In this benzine lamp the wick stands still and a sleeve slides up and down round its holder to set the flame. You are designing the holder. Heights are from the deck's floor, on the wick's axis.

The brass deck has a counterbore 8 mm wide and 6 mm deep, with a 7 mm hole below it for the wick. The round cotton wick is 7 mm across when free, and its tip stands at 19 mm. It must stay put by friction, yet be replaceable by hand. The sleeve has an 8.2 mm bore and is 15 mm long. Its top edge moves between 15.5 and 24.5 mm, and it must be guided over the whole travel. At the lowest position 3.5 mm of wick should be bare. Fuel keeps the burner near 100 °C. 8,000 are needed yearly.

A plain length of stock tube does everything asked, so I saw it from drawn C260 brass, 7.94 mm across with a 1 mm wall. It is then tumbled and blackened, except where it is soldered.

The 5.94 mm bore squeezes the 7 mm wick by about 1 mm, which holds it by friction. Outside, the sleeve has 0.13 mm of clearance all round, and the tube fits the deck's counterbore with 0.03 mm.

The length is 21.5 mm: 6 mm in the deck and 15.5 mm above it. The top is then level with the sleeve's edge at its lowest position, and the wick stands 3.5 mm bare. With the sleeve at its highest, its lower edge is at 9.5 mm, so 6 mm of the tube still guides it.

CAD program (CadQuery, mm):

```python
"""Wick tube, from its lower end, which sits 6 mm below the deck's floor.

FLOOR_Z (the deck's floor) and WICK_TOP are heights above the lamp's foot.
"""

import cadquery as cq

TANK_H = 51
FLOOR_H = 10
FLOOR_Z = TANK_H + FLOOR_H
WICK_TOP = 80
WICK_BARE = 3.5
WICK_TUBE_D = 7.938
WICK_TUBE_WALL = 1
WICK_TUBE_SEAT = 6
WICK_TUBE_H = WICK_TOP - WICK_BARE - FLOOR_Z + WICK_TUBE_SEAT
outside = WICK_TUBE_D / 2
inside = WICK_TUBE_D / 2 - WICK_TUBE_WALL
height = WICK_TUBE_H

result = cq.Workplane("XY").circle(outside).circle(inside).extrude(height)
```
